- Dark box that holds a grating, two slits and a filter wheel in line.
- Datum: grating axis at the underside; x toward the slits, z up.
- Grating motor on top at z = 70: 22 mm pilot, M2.5 on a 23 mm square.
- Slit barrels, M10 x 0.75: seats 105 mm from the axis, at ±15°, z = 33.
- Wheel motor outside at x = 105, z = 33: 15 mm pilot, M2 on a 16 mm square. Its 62 mm wheel turns inside.
- The grating's carrier sweeps a 32.3 mm radius. Its arm (x = -12 to -6, y = -10 to -30, z = 50 to 58 at 0°) must stop at -5° and 45°, against up to 1 N m.
- Spring pin, 3 mm, from above at (55, -27): 4 N. Hall switches, M5 x 0.5, screwed into the wall with one lock nut each outside: (-25, 0, 56), (104.5, 0, 60).
- Chassis, M4: x = -5 and 80, y = ±46. A 1.5 mm aluminium plate between it and the box closes the box below. A neighbour stands at y = -40.5 above z = 38.
- 8.3 nm per mm at the slit; 15 to 35 °C; 2,000 a year.

Colour depends on where the slits stand to the grating, so one moulding carries all their seats. At 2,000 a year a mould pays. I choose black PBT with 30% glass: stiff, opaque and low in expansion. A slit sits 100 x sin 15° = 26 mm off the centre line. Over 20 K, at about 30e-6 per K, it shifts 0.016 mm, or 0.13 nm.

- **Shape:** a box open below, with 4 mm walls and 1° draft. The end wall has two facets, each facing its beam, so the barrels seat within 1° of square.
- **Height:** 70 mm. The wheel's top is at z = 64, 2 mm under the roof.
- **Width:** 80 mm at the foot, which clears the carrier inside and the neighbour outside.
- **Stops:** two 5 mm lugs hang from the roof and catch the arm at -5° and 45°. There 1 N m / 22 mm = 45 N, 8 mm below the roof, bends a lug to about 30 MPa.
- **Ears:** four, 4 mm thick, for the chassis screws.

The holes in the end walls lie across the mould's pull, so they are drilled in a jig afterwards. Those for the barrels and Hall switches are drawn at the full 10 and 5 mm of their threads; they are drilled 9.25 and 4.5 mm, then tapped.

The part in build123d (millimetres):

```python
"""Monochromator housing."""

import math
from build123d import *

ADD, CUT = Mode.ADD, Mode.SUBTRACT
sin, cos, tan = (lambda a, f=f: f(math.radians(a)) for f in (math.sin, math.cos, math.tan))
MONO_BACK, MONO_HALF, MONO_H, MONO_WALL, MONO_FACE, MONO_BEAM, ARM = 26, 40, 70, 4, 105, 33, 15
MONO_EARS, EAR_H = [(x, y) for x in (-5, 80) for y in (-46, 46)], 4
GRATING_RANGE = (-5, 45)
INDEX_R = 27
HALL_D = 5
ANCHORS = [(-9, -27), (55, -27)]
ANCHOR_D = 3
NOSE_D = 10
GRATING_MOTOR = (28, 60, 23, 2.5, 22, 5, 20, 13, 5)
WHEEL_MOTOR = (20, 28, 16, 2, 15, 4, 15, 0, 2.5)


def mid(span):
    return sum(span) / 2


def about(centre, size):
    return centre - size / 2, centre + size / 2


def corners(at, dx, dy):
    return [(x, y) for x in about(at[0], dx) for y in about(at[1], dy)]


def turned(at, angle):
    return at[0] * cos(angle) - at[1] * sin(angle), at[0] * sin(angle) + at[1] * cos(angle)


def box_points(x, y, r=0):
    return [(x[0], y[0], r), (x[1], y[0], r), (x[1], y[1], r), (x[0], y[1], r)]


def prism(outline, z, draft=0, on=Plane.XY):
    """An outline drawn from z[0] to z[1]; draft narrows it on the way."""
    solid = Solid.extrude_taper(outline, (0, 0, abs(z[1] - z[0])), draft) if draft else Solid.extrude(outline, (0, 0, abs(z[1] - z[0])))
    return (solid if z[1] > z[0] else solid.mirror(Plane.XY)).moved(on.location * Pos(0, 0, z[0]))


def rounded(points, r=0):
    """A face through points; a third number, or r, rounds that corner."""
    ring = [(Vector(p[:2]), (*p, r)[2]) for p in points]
    if sum(a.cross(b).Z for (a, _), (b, _) in zip(ring, ring[1:] + ring[:1])) < 0:
        ring.reverse()
    turns = []
    for k, (p, radius) in enumerate(ring):
        a, b = ((ring[j % len(ring)][0] - p).normalized() for j in (k - 1, k + 1))
        half = a.get_angle(b) / 2
        turns.append([p + a * radius / tan(half), p + (a + b).normalized() * (radius / sin(half) - radius), p + b * radius / tan(half)] if radius else [p])
    edges = []
    for turn, following in zip(turns, turns[1:] + turns[:1]):
        edges += [Edge.make_three_point_arc(*turn)] if len(turn) == 3 else []
        edges += [Edge.make_line(turn[-1], following[0])] if (turn[-1] - following[0]).length > 1e-6 else []
    return Face(Wire(edges))


def brick(x, y, z, r=0, draft=0, on=Plane.XY):
    return prism(rounded(box_points(x, y, r)), z, draft, on)


def rod(at, d, z, draft=0, on=Plane.XY):
    high = abs(z[1] - z[0])
    plane = Plane((*at, z[0]), z_dir=(0, 0, z[1] - z[0]))
    return (Solid.make_cone(d / 2, d / 2 - high * tan(draft), high, plane) if draft else Solid.make_cylinder(d / 2, high, plane)).moved(on.location)


def bosses(points, d, z, draft=0, on=Plane.XY, mode=ADD):
    add([rod(at, d, z, draft, on) for at in points], mode=mode)


def holes(points, d, z, draft=0, on=Plane.XY):
    bosses(points, d, z, draft, on, CUT)


O = [(0, 0)]
WHEEL_SEAT = Plane((MONO_FACE, 0, MONO_BEAM), (sin(1), 0, -cos(1)), (-cos(1), 0, -sin(1)))  # the drafted end wall
MONO_PORTS = [Rot(0, 0, a) * Location(Plane((MONO_FACE + 0.12, 0, MONO_BEAM), (0, 0, 1), (-1, 0, 0))) for a in (ARM, -ARM)]
GRATING = (26, 6)
MOUNT_HUB = (50, 62)
WING_TOP = 58
LUG_D = 5
WING_X, LUG_R = (-GRATING[1] - 6, -GRATING[1]), LUG_D / 2 - (MONO_H - MONO_WALL - WING_TOP) * tan(1)
LUGS = [turned((x + way * LUG_R, -22), angle) for x, way, angle in zip(WING_X, (-1, 1), GRATING_RANGE)]  # the mount's wing swings between them
BACK_SEAT = Plane((mid(MOUNT_HUB) * tan(1) - MONO_BACK, 0, mid(MOUNT_HUB)), (0, 1, 0), (cos(1), 0, -sin(1)))
HALL_SEATS = [BACK_SEAT, Plane(WHEEL_SEAT.location * Pos(-INDEX_R, 0))]


def mono_outline(inset=0):
    """The end wall has a facet square to each beam."""
    face, half = MONO_FACE + MONO_BEAM * tan(1) - inset, MONO_HALF - inset
    kink, corner = face * tan(ARM / 2), (face - half * sin(ARM)) / cos(ARM)
    side = [(inset - MONO_BACK, half, 10 - inset), (corner, half, max(6 - inset, 3.5)), (face, kink)]
    return rounded(side + [(x, -y, *r) for x, y, *r in side[::-1]])


def mono_body(inset):
    body = prism(mono_outline(inset), (0, MONO_H - inset), 1)
    return body.fillet(MONO_WALL - inset / 2, body.edges().group_by(Axis.Z)[-1])


drilled = True

with BuildPart() as housing:
    add(mono_body(0))
    add([brick(about(x, 14), about(y - math.copysign(3, y), 16), (0, EAR_H), 4, 1) for x, y in MONO_EARS])
    add(mono_body(MONO_WALL), mode=CUT)
    bosses(LUGS, LUG_D, (MONO_H - MONO_WALL, MOUNT_HUB[0] + 2), 1)
    holes(MONO_EARS, 4.8, (0, EAR_H))
    holes(O, GRATING_MOTOR[4] + 0.3, (MONO_H, MONO_H - MONO_WALL), 0.6)
    holes(corners((0, 0), GRATING_MOTOR[2], GRATING_MOTOR[2]), 3, (MONO_H, MONO_H - MONO_WALL))
    if drilled:
        for port in MONO_PORTS:
            holes(O, NOSE_D, (-1, 6), on=Plane(port))
        for seat in HALL_SEATS:
            holes(O, HALL_D, (-1, 5), on=seat)
        holes(ANCHORS[1:], ANCHOR_D, (MONO_H, MONO_H - MONO_WALL))
        holes(O, WHEEL_MOTOR[4] + 0.5, (-1, 6), on=WHEEL_SEAT)
        holes(corners((0, 0), WHEEL_MOTOR[2], WHEEL_MOTOR[2]), 2.4, (-1, 6), on=WHEEL_SEAT)

result = housing.part
```
